- Shuts the left end of a moving gantry from the side and from below, and holds the end of the bellows over its top.
- Datum: outer face of the leg's side cover, the gantry's front plane, the gantry's underside.
- Leg: M5 threads behind that cover, 25 below the underside, 30 and 205 back.
- The beam ends 50 out from the datum; its underside is 5 up.
- Front and back plates: inner faces at 0 and 390 back, both ending 80 out. Each has two 5.5 holes, 64 out, at 35 and 175 up.
- Bellows end frame: flat sheet from 206 to 285 up, standing inside this part, with 3.8 holes 240 up at 60 and 330 back.
- The bed's cover passes below, its top 53 under the gantry's underside, its side 89 out; stay above and inside it.
- Light pull from the bellows, 0.8 g, workshop dust.
- 120 a year.

Floor, end wall and fixings can all come from one blank, so this is 2 mm DC01, laser-cut, with four bends.

A tab turns down 37 mm against the leg cover and takes two M5 screws in 5.5 holes. From it the floor runs out to 80 and the wall rises to 285, the full height of the bellows frame. That frame lies against the wall's inside and is screwed through two 5.5 holes.

Flanges 28 wide turn in at front and rear, flush behind the two plates. Their 3.8 holes take 4.8 sheet-metal screws from outside. The flanges start 12 mm above the underside, and floor and lower wall are only 382 wide, so the bends never meet in a corner and nothing there needs welding.

The model, in build123d:

```python
"""Left housing. x counts from the gantry's middle, y from its front plane, z from the floor.
The brief's datum lies at x = -960, y = 0, z = 825; out is toward -x."""

import math
from build123d import *

X, Y, Z = Vector(1, 0, 0), Vector(0, 1, 0), Vector(0, 0, 1)
CUT = Mode.SUBTRACT
SHEET = 2
CLEAR = {3: 3.4, 4: 4.5, 5: 5.5, 6: 6.6, 8: 9, 10: 11, 12: 13.5}
PILOT, PASS = 3.8, 5.5  # holes for 4.8 sheet-metal screws
LEG_X = 910
GANTRY_DEPTH, GANTRY_ENDS, GANTRY_BOTTOM, GANTRY_TOP, GANTRY_CREST = 390, {1: 1200, -1: 1040}, 825, 1030, 1110
LEG = (96, 235, 115)
LEG_COVER_YS = (30, 205)
LEG_COVER_Z = 800
HOUSING_FLANGE, HOUSING_SCREW_ZS = 28, (860, 1000)
X_END_SCREWS = [(y, 1065) for y in (60, 330)]


def pins(points, along, d, length, mode=Mode.ADD):
    with Locations(*[Plane(origin=p, z_dir=along) for p in points]):
        Cylinder(d / 2, length, align=(Align.CENTER, Align.CENTER, Align.MIN), mode=mode)


def prism(faces, axis, start, end, mode=Mode.ADD):
    """Extrudes a section along X (drawn in y, z), Y (drawn in x, z) or Z (drawn in x, y)."""
    plane, way = {"X": (Plane.YZ, X), "Y": (Plane.XZ, Y), "Z": (Plane.XY, Z)}[axis]
    faces = faces if isinstance(faces, list) else [faces]
    extrude([Pos(way * min(start, end)) * (plane * f) for f in faces], amount=abs(end - start), dir=way, mode=mode)


def trace(points, radii, t, shift=0):
    """The edges of a bent sheet's face, or of a line so far inside it. The metal lies to the left; radii are inside radii."""
    points = [Vector(p) for p in points]
    ways = [(b - a).normalized() for a, b in zip(points, points[1:])]
    left = [Z.cross(w) for w in ways]
    edges, here = [], points[0] + left[0] * shift
    for i, r in enumerate(radii):
        turn = math.atan2(ways[i].cross(ways[i + 1]).Z, ways[i].dot(ways[i + 1]))
        reach = (r + t * (turn > 0)) * math.tan(abs(turn) / 2)
        a, b = points[i + 1] - ways[i] * reach + left[i] * shift, points[i + 1] + ways[i + 1] * reach + left[i + 1] * shift
        edges += [Edge.make_line(here, a), Edge.make_tangent_arc(a, ways[i], b)]
        here = b
    return edges + [Edge.make_line(here, points[-1] + left[-1] * shift)]


def bent(points, t=SHEET, radii=None):
    """The section of a bent sheet; its bends have an inside radius of one thickness unless given."""
    radii = radii or [t] * (len(points) - 2)
    a, b = trace(points, radii, t), trace(points, radii, t, t)
    return Face(Wire([*a, Edge.make_line(a[-1] @ 1, b[-1] @ 1), *b, Edge.make_line(a[0] @ 0, b[0] @ 0)]))


def end_housing(end):
    """Hangs on the leg's outer side, and closes the beam's end at x = end."""
    leg, bend = LEG_X + LEG[0] / 2 + SHEET, 2 * SHEET
    line = [(leg + SHEET, LEG_COVER_Z - 12), (leg + SHEET, GANTRY_BOTTOM), (end, GANTRY_BOTTOM), (end, GANTRY_CREST)]
    prism(bent(line), "Y", bend, GANTRY_DEPTH - bend)
    flanges = [(end - HOUSING_FLANGE, 0), (end, 0), (end, GANTRY_DEPTH), (end - HOUSING_FLANGE, GANTRY_DEPTH)]
    prism(bent(flanges), "Z", GANTRY_BOTTOM + 12, GANTRY_TOP - 5)
    pins([(leg, y, LEG_COVER_Z) for y in LEG_COVER_YS], X, CLEAR[5], SHEET, CUT)
    pins([(end - 16, 0, z) for z in HOUSING_SCREW_ZS], Y, PILOT, GANTRY_DEPTH, CUT)
    pins([(end, y, z) for y, z in X_END_SCREWS], -X, PASS, SHEET, CUT)


with BuildPart() as right_handed:
    end_housing(GANTRY_ENDS[-1])
with BuildPart() as part:
    mirror(right_handed.part, Plane.YZ)

result = part.part
```
